- Holds the stator of a servo motor on a machine wall, carries off about 100 W and catches the loose rotor before mounting. Datum: mounting face and axis; z rearward, y up.
- Machine: 92 mm pilot bore, four M8 bolts with 16 mm washers on a 130 mm circle. The housing may hang 0.6 mm off centre as it enters.
- Stator core: 98.1 mm across, z 41 to 75, with four ears reaching radius 51.8 near (±45.6, ±24.5). Winding ends are 94.4 mm across and reach forward to z 32.5 next to the bore, z 27.2 at the rim.
- Rotor: 60.6 mm ring from z 4, 64.6 mm collar from z 33. Allow 0.4 mm radially, 1 mm axially.
- From above and from the -x side: M8 locking pin at z 12.5 on the centre line; way for a 5 mm key at z 19, 22.5 mm off it (toward +x on top, upward at the side), closed by an M8 cap.
- Rear section at z 95: 97.96 mm spigot 5 long, M4 screws at (±49.3, ±27.3), 3 mm dowel at (26.5, -49.5). A 1 mm FKM gasket lies round the spigot, out to 108 mm across; it is squeezed to 0.8 mm in a recess in the housing, and the faces outside it meet metal on metal.
- 12.3 N m peak, 40 °C air, IP65; 2,500 a year.

Heat, sealing and this much inner shape suit a die casting in A380, turned at both ends and milled at the ports.

- The 98.0 mm seat grips the core by 0.1 mm; warming the housing by about 50 K frees it. Flutes in the side walls take the ears.
- A tube reaches inward from the front wall. Its 61.4 mm land gives the rotor 0.4 mm of play, and its end at z 32 stops the collar after 1 mm. Ribs and the pin bosses tie it to the wall.
- The flange is 108 mm square and 8 mm thick. Behind it the corners are relieved to 107.5 mm, which clears the washers by about 3 mm.
- The pilot's lead, 2 mm at 20°, lifts 0.73 mm, more than the 0.6 mm of sag.
- A face groove 1.9 mm deep squeezes a 2.5 mm O-ring by 24%.
- Ports have 19 mm spot faces to seal on.

CAD program (FreeCAD, mm):

```python
"""Housing."""

import FreeCAD as App
import Part
from FreeCAD import Vector
from math import atan2, cos, degrees, radians, sin, sqrt, tan

FRAME = 108
RAIL_W = 64  # the four flats
WAIST_D = 107.5  # corner reliefs behind the bolt holes
EDGE_R = 1.8
DRAFT = 0.5  # the flats lean in toward the rear
CORE_DRAFT = 1.5
STOCK = 0.6  # left on cast faces that are machined
LEAD, BREAK = 0.5, 0.3  # lead-in chamfers, large and small
HOUSING_L = 95
FLANGE_T, FLANGE_R, FLANGE_BLEND = 8, 8, 1
BOLT_PCD, BOLT_HOLE_D = 130, 9
PILOT_D, PILOT_H = 92, 3.5
PILOT_LEAD, PILOT_LEAD_ANGLE = 2, 20  # flat enough to lift the housing off its touchdown as it enters
RECESS_D, RECESS_DEPTH = 80, 4
FACE_GROOVE_ID = 92.4
FACE_GROOVE_OD = 99.2
FACE_GROOVE_DEPTH = 1.9
NOTCH_W, NOTCH_H, NOTCH_DEPTH, NOTCH_PITCH, NOTCH_R = 11, 4, 3.3, 45, 1.6
FRONT_BORE_D = 62
FRONT_WALL_Z, TUBE_D, TUBE_END, LAND_L = 7.5, 69, 32, 5  # touchdown tube and the land at its end
RIB_T, RIB_END, RIB_ANGLES = 3.5, 26, (0, 270)
SEAT_D, SEAT_Z = 98, 41  # stator seat and shoulder
SEAT_RELIEF, SEAT_RELIEF_L = 0.3, 1.5
FLUTE_X, FLUTE_Y, FLUTE_R, FLUTE_FLOOR = 47, 28, 6, 4.5  # flutes core out the corners of the flats
GASKET_GAP = 0.8
GASKET_SEAT_D = 108
PORT_B_Z, PORT_A_Z, PORT_A_X = 12.5, 19, 22.5
PORT_TURNS = (0, 90)
PORT_SEAT, PORT_SPOT_D = 53.5, 19
PORT_BOSS_W = 14
PORT_A_THREAD = 18
PORT_A_PAD_Y = 44.6
TIE_X, TIE_Y = 49.3, 27.3  # M4 screws into the housing
DOWEL_AT = (26.5, -49.5)
DOWEL_D = 3
DOWEL_L = 10
RING_D = 60.6
SHAFT_D = 33
TOUCHDOWN = 0.4
PITCH = {2.5: 0.45, 3: 0.5, 4: 0.7, 5: 0.8, 6: 1, 8: 1.25}
TAP_DRILL = {2.5: 2.05, 3: 2.5, 4: 3.3, 5: 4.2, 6: 5, 8: 6.8}
DRILL_POINT = 140
TIE_TAP = (4, 9.5)
LAND_BORE_D = RING_D + 2 * TOUCHDOWN
ORIGIN = Vector(0, 0, 0)
UP = Vector(0, 0, 1)
DOWN = Vector(0, 0, -1)


def polar(r, angle):
    return (r * cos(radians(angle)), r * sin(radians(angle)))


def lean(length, angle=DRAFT):
    return length * tan(radians(angle))


def four(x, y):
    return [(x, y), (-x, y), (-x, -y), (x, -y)]


def drill_depth(size, depth):
    """Full-diameter depth of the hole under a blind thread."""
    return round(depth + 1.6 * PITCH[size], 1)


BOLT_HOLES = four(*polar(BOLT_PCD / 2, 45))
NOTCHES = four(NOTCH_PITCH / 2, FRAME / 2)
TIES = four(TIE_X, TIE_Y)
HOUSING_PILOT = [(PILOT_D / 2 - lean(PILOT_LEAD, PILOT_LEAD_ANGLE), -PILOT_H), (PILOT_D / 2, PILOT_LEAD - PILOT_H), (PILOT_D / 2, 0)]
HOUSING_RECESS = [(RECESS_D / 2 + LEAD, -PILOT_H), (RECESS_D / 2, LEAD - PILOT_H), (RECESS_D / 2, RECESS_DEPTH),
                  (FRONT_BORE_D / 2 + BREAK, RECESS_DEPTH), (FRONT_BORE_D / 2, RECESS_DEPTH + BREAK),
                  (FRONT_BORE_D / 2, TUBE_END - LAND_L - 1), (LAND_BORE_D / 2, TUBE_END - LAND_L)]
HOUSING_SEAT = [(GASKET_SEAT_D / 2, HOUSING_L), (GASKET_SEAT_D / 2, HOUSING_L - GASKET_GAP), (SEAT_D / 2 + LEAD, HOUSING_L - GASKET_GAP),
                (SEAT_D / 2, HOUSING_L - GASKET_GAP - 2 * LEAD), (SEAT_D / 2, SEAT_Z + SEAT_RELIEF_L),
                (SEAT_D / 2 + SEAT_RELIEF, SEAT_Z + SEAT_RELIEF_L / 2), (SEAT_D / 2 + SEAT_RELIEF, SEAT_Z)]
HOUSING_LAND = [(TUBE_D / 2, TUBE_END), (LAND_BORE_D / 2 + BREAK, TUBE_END), (LAND_BORE_D / 2, TUBE_END - BREAK)]


def joined(stops):
    """A closed wire through single points and three-point arcs, with lines between them."""
    edges = []
    for previous, stop in zip(stops[-1:] + stops[:-1], stops):
        if (stop[0] - previous[-1]).Length > 1e-6:
            edges.append(Part.LineSegment(previous[-1], stop[0]).toShape())
        if len(stop) == 3:
            edges.append(Part.Arc(*stop).toShape())
    return Part.Wire(edges)


def contour(corners, at=0):
    """A closed wire at a height; a third number rounds that corner."""
    points = [Vector(corner[0], corner[1], at) for corner in corners]
    stops = []
    for i, corner in enumerate(corners):
        p = points[i]
        r = corner[2] if len(corner) > 2 else 0
        if r:
            u = (points[i - 1] - p).normalize()
            v = (points[(i + 1) % len(points)] - p).normalize()
            half = u.getAngle(v) / 2
            middle = p + (u + v).normalize() * (r / sin(half) - r)
            stops.append([p + u * (r / tan(half)), middle, p + v * (r / tan(half))])
        else:
            stops.append([p])
    return joined(stops)


def section(*corners):
    """A face on the XZ plane; a third number rounds that corner."""
    return Part.Face(contour(corners)).rotated(ORIGIN, Vector(1, 0, 0), 90)


def revolved(*corners):
    """A half section revolved about Z."""
    return section(*corners).revolve(ORIGIN, UP, 360)


def rectangle(w, h, r=0, at=0):
    return contour([(x, y, r) for x, y in four(w / 2, h / 2)], at)


def tapered(w, h, r, at, amount, taper):
    """A rectangular block from height at, narrowing along its length."""
    less = lean(abs(amount), taper)
    end = rectangle(w - 2 * less, h - 2 * less, r - less if r else 0, at + amount)
    return Part.makeLoft([rectangle(w, h, r, at), end], True, True)


def outline(at):
    """The body's outline at a height."""
    less = lean(at + STOCK)
    # Centres of the edge rounds and of the hollows beside the waist
    edge_x, edge_y = FRAME / 2 - EDGE_R, RAIL_W / 2 - EDGE_R
    hollow_y = RAIL_W / 2 + EDGE_R
    hollow_x = sqrt((WAIST_D / 2 + EDGE_R) ** 2 - hollow_y ** 2)
    a = degrees(atan2(hollow_y, hollow_x))
    quarter = [(edge_x, edge_y, EDGE_R - less, 0, 90),
               (hollow_x, hollow_y, EDGE_R + less, 270, 180 + a),
               (0, 0, WAIST_D / 2 - less, a, 90 - a),
               (hollow_y, hollow_x, EDGE_R + less, 270 - a, 180),
               (edge_y, edge_x, EDGE_R - less, 0, 90)]
    arcs = []
    for turn in (0, 90, 180, 270):
        for x, y, r, start, end in quarter:
            centre = App.Rotation(UP, turn).multVec(Vector(x, y, at))
            arcs.append([centre + Vector(*polar(r, angle + turn), 0) for angle in (start, (start + end) / 2, end)])
    return joined(arcs)


def drilled(d, depth):
    """A blind hole below z = 0, with the drill's point."""
    return revolved((0, 0), (d / 2, 0), (d / 2, -depth), (0, -depth - lean(d / 2, 90 - DRILL_POINT / 2)))


def tapped(size, depth):
    """A blind thread below z = 0, over its drilled hole."""
    return Part.makeCylinder(size / 2, depth, ORIGIN, DOWN).fuse(drilled(TAP_DRILL[size], drill_depth(size, depth)))


def housing_casting():
    mouth_r = SEAT_D / 2 - LEAD
    tube_end = TUBE_END + STOCK
    room = revolved((TUBE_D / 2, FRONT_WALL_Z, 1.5), (mouth_r - lean(HOUSING_L - FRONT_WALL_Z, 1), FRONT_WALL_Z, 1.5), (mouth_r, HOUSING_L + STOCK),
                    (0, HOUSING_L + STOCK), (0, tube_end), (TUBE_D / 2 - lean(tube_end - FRONT_WALL_Z, CORE_DRAFT), tube_end))
    flute = tapered(2 * FLUTE_X, 2 * FLUTE_Y, FLUTE_R, HOUSING_L + STOCK, FLUTE_FLOOR - HOUSING_L - STOCK, DRAFT)
    flutes = flute.fuse(flute.rotated(ORIGIN, UP, 90))
    room = room.fuse(flutes.cut(Part.makeCylinder(mouth_r - 2.5, HOUSING_L + 1))).removeSplitter()
    # The bosses of ports B, and ribs, tie the touchdown tube to the wall
    boss_top = PORT_B_Z + PORT_BOSS_W / 2
    foot = PORT_BOSS_W / 2 + 0.3
    head = foot - lean(boss_top - RECESS_DEPTH, 2)
    boss_r = PORT_BOSS_W / 2 - 0.5
    boss = section((-foot, RECESS_DEPTH), (foot, RECESS_DEPTH), (head, boss_top, boss_r), (-head, boss_top, boss_r))
    boss = boss.translated(Vector(0, RING_D / 2, 0)).extrude(Vector(0, FRAME / 4, 0))
    for turn in PORT_TURNS:
        room = room.cut(boss.rotated(ORIGIN, UP, turn))
    rib = tapered(20, RIB_T + 1, 0, RECESS_DEPTH, RIB_END - RECESS_DEPTH, CORE_DRAFT).translated(Vector(RECESS_D / 2, 0, 0))
    for angle in RIB_ANGLES:
        room = room.cut(rib.rotated(ORIGIN, UP, angle))
    # Pads give ports A a full diameter of thread
    pad = tapered(PORT_BOSS_W, PORT_BOSS_W / 2, 0, RECESS_DEPTH, RIB_END - RECESS_DEPTH, DRAFT)
    pad = pad.translated(Vector(PORT_A_X, PORT_A_PAD_Y + PORT_BOSS_W / 4, 0))
    for turn in PORT_TURNS:
        room = room.cut(pad.rotated(ORIGIN, UP, turn))

    flange = tapered(FRAME, FRAME, FLANGE_R, -STOCK, FLANGE_T + STOCK, DRAFT)
    flange = flange.makeFillet(FLANGE_BLEND, [e for e in flange.Edges if e.CenterOfMass.z > FLANGE_T - 0.01])
    body = Part.makeLoft([outline(-STOCK), outline(HOUSING_L + STOCK)], True, True)
    pilot = revolved((0, 0), (PILOT_D / 2 + STOCK + 0.2, 0), (PILOT_D / 2 + STOCK - 0.1, -PILOT_H - STOCK), (0, -PILOT_H - STOCK))
    return flange.fuse(body).removeSplitter().fuse(pilot).cut(room).removeSplitter()


def make_housing():
    # Mounting face, pilot, recess, touchdown bore, stator seat and joint face
    cuts = [revolved((0, -10), (FRAME, -10), (FRAME, 0), *HOUSING_PILOT[::-1], *HOUSING_RECESS, *HOUSING_LAND[::-1],
                     (TUBE_D / 2, SEAT_Z), *HOUSING_SEAT[::-1], (FRAME, HOUSING_L), (FRAME, HOUSING_L + 10), (0, HOUSING_L + 10))]
    groove = Part.makeCylinder(FACE_GROOVE_OD / 2, FACE_GROOVE_DEPTH)
    cuts.append(groove.cut(Part.makeCylinder(FACE_GROOVE_ID / 2, FACE_GROOVE_DEPTH)))
    # Pry notches and mounting holes
    notch = Part.Face(rectangle(NOTCH_W, 2 * NOTCH_H, NOTCH_R)).extrude(Vector(0, 0, NOTCH_DEPTH))
    for x, y in NOTCHES:
        cuts.append(notch.translated(Vector(x, y, 0)))
    for x, y in BOLT_HOLES:
        cuts.append(Part.makeCylinder(BOLT_HOLE_D / 2, FLANGE_T, Vector(x, y, 0)))
        cuts.append(Part.makeCone(BOLT_HOLE_D / 2 + BREAK, BOLT_HOLE_D / 2 - BREAK, 2 * BREAK, Vector(x, y, 0)))
    # Ports: a spot face to seal on, and an M8 thread; A runs on as a way for the key
    port_a = Vector(PORT_A_X, PORT_SEAT, PORT_A_Z)
    port_b = Vector(0, PORT_SEAT, PORT_B_Z)
    outward, inward = Vector(0, 1, 0), Vector(0, -1, 0)
    ports = [Part.makeCylinder(PORT_SPOT_D / 2, 2, port_a, outward),
             Part.makeCylinder(PORT_SPOT_D / 2, 2, port_b, outward),
             Part.makeCylinder(4, PORT_SEAT - RING_D / 2 + 2, port_b, inward),
             Part.makeCylinder(4, PORT_A_THREAD, port_a, inward),
             Part.makeCylinder(TAP_DRILL[8] / 2, PORT_SEAT - SHAFT_D / 2, port_a, inward)]
    for turn in PORT_TURNS:
        cuts += [port.rotated(ORIGIN, UP, turn) for port in ports]
    # Threads and dowel hole for the rear section
    for x, y in TIES:
        cuts.append(tapped(*TIE_TAP).translated(Vector(x, y, HOUSING_L)))
    dowel = Vector(*DOWEL_AT, HOUSING_L)
    cuts.append(Part.makeCylinder(DOWEL_D / 2, DOWEL_L / 2 + 1, dowel, DOWN))
    cuts.append(drilled(DOWEL_D - 0.2, DOWEL_L / 2 + 2).translated(dowel))

    housing = housing_casting()
    for tool in cuts:
        housing = housing.cut(tool)
    return housing.removeSplitter()


result = make_housing()
Part.show(result)
```
